- This part takes the torque from a reducer's output shaft to the large gear on a robot's drive wheel.
- Mating gear: 58 teeth, module 1, 20° pressure angle, 12 mm wide. Shaft centres: 40 mm.
- Measured from the floor of the gear case, the mating gear's teeth run from 1 to 13 mm, and the cover begins at 13.5.
- Output shaft: 10 mm, made for a press fit, with a shoulder at 0.5 and its end at 12.5. It has a key 3 wide and 3 high.
- The case leaves a round pocket of 28 mm about this shaft.
- Torque at the wheel: 10 N m continuous, 25 N m peak, in both directions. The wheel turns at up to 175 rpm.
- The case is packed with grease and sealed.
- 400 are needed a year.

Centres of 40 mm and a 58-tooth gear at module 1 leave 80 − 58 = 22 teeth, a ratio of 2.64. The 25 N m peak at the wheel is then 9.5 N m here, or 860 N at the pitch circle. Over 12 mm of shared width the tooth root sees about 860 / (12 × 1 × 0.33) = 217 MPa. That load reverses, and each tooth here meshes 2.6 times per wheel turn, so I use 42CrMo4 and harden the teeth.

The blank is turned, the keyway broached and the teeth hobbed straight through, since no shoulder stands in the cutter's way. The bore is ground after hardening, because it is a press seat and sets how true the teeth run.

The pinion is 12.5 mm wide, from the shaft's shoulder to the far edge of the mating gear, so it covers that gear's full width. About 3 mm of steel remains between the keyway's corners and the tooth roots.

The model, in CadQuery:

```python
"""Wheel pinion. The floor of the gear case lies at z = -29, and z rises toward the cover."""

import math
import cadquery as cq

LEAD_IN = 0.5
BACKLASH = 0.08
WHEEL_MODULE = 1
PINION_TEETH = 22
GEAR_IN, GEAR_OUT = -28, -16
OUTPUT_D = 10
OUTPUT_KEY = (3, 3, 10)


def polar(r, angle):
    return r * math.cos(math.radians(angle)), r * math.sin(math.radians(angle))


def key_depth(key):
    return 0.6 * key[1]


def keyway_reach(d, key):
    return round(d / 2 - key_depth(key) + key[1] + 0.3, 1)


def keyway(d, key, z):
    return (
        cq.Workplane("XY", origin=(0, 0, z[0]))
        .box(keyway_reach(d, key), key[0], z[1] - z[0], centered=(False, True, False))
    )


def cut_teeth(body, module, count, z):
    """Involute gaps of 20 degrees, with a tooth on +x."""
    pitch_r = module * count / 2
    base, root, tip = pitch_r * math.cos(math.radians(20)), pitch_r - 1.25 * module, pitch_r + 1.1 * module

    def involute(r):
        a = math.acos(min(base / r, 1))
        return math.degrees(math.tan(a) - a)

    def half_gap(r):
        return 90 / count + math.degrees(BACKLASH / 2 / pitch_r) + involute(r) - involute(pitch_r)

    radii = (max(base, root + 0.3 * module), pitch_r, tip)
    left, right = ([polar(r, s * half_gap(r)) for r in radii] for s in (1, -1))
    foot = half_gap(radii[0]) - math.degrees(0.2 * module / root)
    gap = (
        cq.Workplane("XY", origin=(0, 0, z[0]))
        .moveTo(*left[0])
        .lineTo(*polar(root, foot))
        .lineTo(*polar(root, -foot))
        .lineTo(*right[0])
        .threePointArc(right[1], right[2])
        .lineTo(*left[2])
        .threePointArc(left[1], left[0])
        .close()
        .extrude(z[1] - z[0])
    )
    for i in range(count):
        body = body.cut(gap.rotate((0, 0, 0), (0, 0, 1), (i + 0.5) * 360 / count))
    return body


def make_wheel_pinion():
    z = (GEAR_IN - 0.5, GEAR_OUT)
    pinion = (
        cq.Workplane("XY", origin=(0, 0, z[0]))
        .circle(WHEEL_MODULE * (PINION_TEETH + 2) / 2)
        .circle(OUTPUT_D / 2)
        .extrude(z[1] - z[0])
        .edges("%CIRCLE")
        .chamfer(LEAD_IN)
    )
    pinion = cut_teeth(pinion, WHEEL_MODULE, PINION_TEETH, z)
    return pinion.cut(keyway(OUTPUT_D, OUTPUT_KEY, z))


result = make_wheel_pinion()
```
